Needed: 240,000 rivets a year, twelve for each clutch, to fasten thin spring straps to an armature and a pulley.

- Each joins a 0.76 mm strap to a 2 mm steel land; both have 6.2 mm holes.
- The far side of the land is the floor of a 9.5 mm counterbore. In the armature it is 2.6 mm deep and opens on a friction face that wears, so the rivet must end at least 1 mm below that face.
- On the strap's side, heads up to 11 mm across and 2.3 mm high have room.
- Shear: 920 N a rivet, repeated at every engagement. The joint must not work loose.
- The strap is hard and must not be bent or cracked in fitting.

A solid rivet that swells to fill its hole can't work loose as a screw can. I head it cold from C10C wire, which is soft enough to upset without straining the strap.

The shank is 6 mm, so 920 N shears it with only 33 MPa. The head lies on the strap, 8.5 mm across and 2 mm high, with rounded edges. The tail is upset inside the counterbore to 8.5 mm across and 1.4 mm high. That leaves 0.5 mm round it and puts its end 1.2 mm below the friction face.

The tail's volume sets the length of the blank: 1.4 × (8.5/6)² = 2.8 mm beyond the 2.76 mm grip, so 5.6 mm under the head. One rivet serves both ends of the strap. It is tumbled and copper plated before fitting.

CAD program (OpenSCAD, mm):

```openscad
// Spring rivet.

$fn = 96;

SPRING_T = 0.76;
SPRING_RIVET_D = 6;
SPRING_HEAD = [8.5, 2];
SPRING_TAIL = [8.5, 1.4];
RIVET_LAND = 2;

head_d = SPRING_HEAD[0];
head_h = SPRING_HEAD[1];
tail_d = SPRING_TAIL[0];
tail_h = SPRING_TAIL[1];
radius = SPRING_RIVET_D / 2;
grip = SPRING_T + RIVET_LAND;

// Quarter arc from angle a, or a sharp corner when r is 0
function corner(c, r, a) =
    r == 0 ? [c]
           : [for (i = [0 : $fn / 4])
                 c + r * [cos(a + i * 360 / $fn), sin(a + i * 360 / $fn)]];

// Disc on z = 0 with rounded bottom and top rims
module rounded_disc(d, h, bottom = 0, top = 0) {
    rotate_extrude()
        polygon(concat(
            [[0, 0]],
            corner([d / 2 - bottom, bottom], bottom, -90),
            corner([d / 2 - top, h - top], top, 0),
            [[0, h]]
        ));
}

module tail() {
    translate([0, 0, -grip - tail_h])
        rounded_disc(tail_d, tail_h, bottom = 0.6);
}

// Runs into the middle of the tail and the head
module shank() {
    translate([0, 0, -grip - tail_h / 2])
        cylinder(r = radius, h = tail_h / 2 + grip + head_h / 2);
}

module head() {
    rounded_disc(head_d, head_h, bottom = 0.6, top = 0.9);
}

union() {
    shank();
    tail();
    head();
}
```
